Two small brushed motors drive our walking robot, each through a crown gear at right angles to its shaft. Please design the pinion on the shaft; 40,000 a year.

The shaft is 2.0 mm thick, with a knurl near its end, and stands 10 mm out of the motor's face. The first 1.7 mm of that is taken up by the motor's nose. The crown gear has 30 teeth of module 0.5. They lie between 7.3 and 8.6 mm from its axis, which crosses the shaft's line 15.8 mm from the face on one motor and 14.8 mm on the other. Their tips come within 1.73 mm of the shaft's axis, and the floor between them lies 2.7 mm from it.

The speed has to drop at least 3.5 times. The motor runs at up to 10,500 rpm and stalls at 3.5 mN m. The pinion must not slip or creep off, and it is fitted by hand.

Eight teeth give 30/8 = 3.75 to 1; nine would give only 3.3. So few teeth have thin roots, and the teeth are therefore shifted outward by 0.3 module.

The crown gear sets the rest. The tips reach a radius of 2.58 mm, which clears its floor by 0.12 mm. The roots lie at 1.6 mm and clear its tips by as much. That leaves 0.6 mm of wall round the shaft.

The bore is 1.98 mm, a light press fit, and the shaft's knurl bites into it. This carries 3.5 mN m without a flat, a key or glue.

At 5 mm the pinion is much longer than the crown gear's 1.3 mm of tooth. The same piece therefore suits both motors, and its place on the shaft need not be exact. It is moulded in acetal, which runs quietly at this speed, with all the teeth in one half of the tool.

CAD program (FreeCAD, mm):

```python
"""Motor pinion."""

import FreeCAD as App
import Part
from FreeCAD import Vector
from math import acos, cos, degrees, pi, radians, sin, tan

FINE = 0.5
SHIFT = 0.3
MOTOR_TEETH = 8
PIN_D = 2.0
MOTOR_PINION_L = 5


def polar(radius, angle):
    return Vector(radius * cos(radians(angle)), radius * sin(radians(angle)), 0)


def gear_face(module, teeth, shift, phase=0, addendum=1.0, dedendum=1.25, backlash=0.16):
    """A 20 degree involute gear with a tooth at phase; backlash in modules."""
    pitch, pressure = module * teeth / 2, radians(20)
    base, root, tip = pitch * cos(pressure), pitch + module * (shift - dedendum), pitch + module * (shift + addendum)

    def involute(a):
        return tan(a) - a

    def half(r):
        return degrees((pi / 2 + 2 * shift * tan(pressure) - backlash) / teeth + involute(pressure) - involute(acos(min(base / r, 1))))

    start = max(base, root)
    radii = (start, (start + tip) / 2, tip)
    radial = start > root + 0.06
    edges = []
    for k in range(teeth):
        middle, following = phase + k * 360 / teeth, phase + (k + 1) * 360 / teeth
        rising = [polar(r, middle - half(r)) for r in radii]
        falling = [polar(r, middle + half(r)) for r in radii]
        feet = [polar(root, a) for a in (middle - half(start), middle + half(start), following - half(start))]
        if radial:
            edges.append(Part.LineSegment(feet[0], rising[0]).toShape())
        else:
            rising[0], falling[0] = feet[:2]
        edges.append(Part.Arc(*rising).toShape())
        edges.append(Part.LineSegment(rising[2], falling[2]).toShape())
        edges.append(Part.Arc(*reversed(falling)).toShape())
        if radial:
            edges.append(Part.LineSegment(falling[0], feet[1]).toShape())
        edges.append(Part.LineSegment(feet[1], feet[2]).toShape())
    return Part.Face(Part.Wire(edges))


pinion = gear_face(FINE, MOTOR_TEETH, SHIFT, addendum=0.85, dedendum=1.1, backlash=0.25).extrude(Vector(0, 0, MOTOR_PINION_L))
pinion = pinion.cut(Part.makeCylinder((PIN_D - 0.02) / 2, MOTOR_PINION_L))  # the shaft's knurl bites in

result = pinion
Part.show(result)
```
